Across the top of a glazed wooden door, one member ties the two uprights together and holds the head of a central post. Heights are from its lower edge.

- The uprights are 56 mm thick and stand 700 mm apart.
- Each has a central mortise 18.2 mm thick and 72 deep, from 0 to 75 mm high. Above it a groove of the same thickness, 15 deep, runs out at the top.
- The post meets the lower edge at mid-length with a tenon 70 wide, 18 thick and 50 long.
- The frame's head is 119 mm up, and the door needs a 4 mm gap there.
- A load on the door's free edge racks each end joint with about 95 N·m.
- Weather: rain, −20 to 50 °C. Yearly need: 120.

Racking decides the ends. Each has a tenon 75 mm wide, 70 long and 18 thick, glued on both cheeks. At 95 N·m the glue sees about 0.5 MPa at the tenon's corners, a level to confirm by test.

The tenon stops 40 mm below the top edge. If it ran out there, the upright's mortise would be open at its end and could split. A haunch 14.5 mm long fills that height and keeps the rail from twisting.

The rail is spruce, 115 mm wide and 56 thick, sawn and then routed from both faces. The corner between haunch and tenon is drilled out, since a round cutter can't reach it. A mortise 52 mm deep in the lower edge takes the post, with 2 mm of room for glue. The rail's edges and shoulders are rounded to 2 mm, so a small movement at the joint reads as a groove.

The part in FreeCAD (millimetres):

```python
"""Top rail."""

import FreeCAD as App
import Part
from FreeCAD import Vector

CLEAR_W = 900
OVERLAP = 15
LEAF_T = 56
STILE_W, MUNTIN_W = 115, 100
TOP_RAIL_W = 115
EASE = 2  # rounded edges, which meet as a groove at each joint
TENON_T, GLUE_GAP, END_GAP = 18, 0.1, 2
TENON_L, TENON_W, STUB_L = 70, 75, 50
HAUNCH_L = 14.5
COVER = 15  # the post's shoulder on each side of its tenon, which keeps water out of the mortise
RELIEF_D, RELIEF_IN = 10, 3  # drilled corners let a square tenon into a routed mortise
EDGE_X = CLEAR_W / 2 + OVERLAP
RAIL_L = 2 * (EDGE_X - STILE_W)
SLOT_W, STUB_W = TENON_T + 2 * GLUE_GAP, MUNTIN_W - 2 * COVER
TOP_RAIL = (TOP_RAIL_W, (0, TOP_RAIL_W), [(0, TENON_W)], ["lower"])
RAIL_MORTISE = (-STUB_W / 2 - GLUE_GAP, STUB_W / 2 + GLUE_GAP)


def relieved(length, width, depth):
    """A block with drilled corners, centred on the Z axis, up from z = 0."""
    x, y = length / 2, width / 2
    drills = [
        Part.makeCylinder(RELIEF_D / 2, depth, Vector(i * (x - RELIEF_IN), j * (y - RELIEF_IN), 0))
        for i in (-1, 1)
        for j in (-1, 1)
    ]
    return Part.makeBox(length, width, depth, Vector(-x, -y, 0)).multiFuse(drills)


def mortise(start, end, depth):
    """The room of a mortise or groove along X, down from z = 0."""
    return relieved(end - start, SLOT_W, depth).translated(Vector((start + end) / 2, 0, -depth))


def tongued(length, width, reach, tongue):
    """A timber with a tongue that reaches beyond each shoulder; its lower edge lies on z = 0."""
    timber = Part.makeBox(length, LEAF_T, width, Vector(-length / 2, -LEAF_T / 2, 0))
    edges = [e for e in timber.Edges if abs(e.Vertexes[0].Y - e.Vertexes[1].Y) < 1e-6]
    return timber.makeFillet(EASE, edges).fuse(
        Part.makeBox(
            length + 2 * reach,
            TENON_T,
            tongue[1] - tongue[0],
            Vector(-length / 2 - reach, -TENON_T / 2, tongue[0]),
        )
    )


def haunches(width, tongue, tenons):
    """What is cut from a rail's tongue beside its tenons; beyond an edge it runs out."""
    ends = [-RELIEF_D, *(z for span in tenons for z in span), width + RELIEF_D]
    return [(a, b) for a, b in zip(ends[::2], ends[1::2]) if b > tongue[0] and a < tongue[1]]


def rail(width, tongue, tenons, mortised):
    notch = TENON_L - HAUNCH_L + RELIEF_D
    part = tongued(RAIL_L, width, TENON_L, tongue)
    for a, b in haunches(width, tongue, tenons):
        room = relieved(notch, b - a, TENON_T).rotated(Vector(0, 0, 0), Vector(1, 0, 0), 90)
        for s in (-1, 1):
            x = s * (RAIL_L / 2 + HAUNCH_L + notch / 2)
            part = part.cut(room.translated(Vector(x, TENON_T / 2, (a + b) / 2)))
    room = mortise(*RAIL_MORTISE, STUB_L + END_GAP)
    edges = {
        "lower": room.rotated(Vector(0, 0, 0), Vector(1, 0, 0), 180),
        "upper": room.translated(Vector(0, 0, width)),
    }
    for name in mortised:
        part = part.cut(edges[name])
    return part.removeSplitter()


result = rail(*TOP_RAIL)
Part.show(result)
```
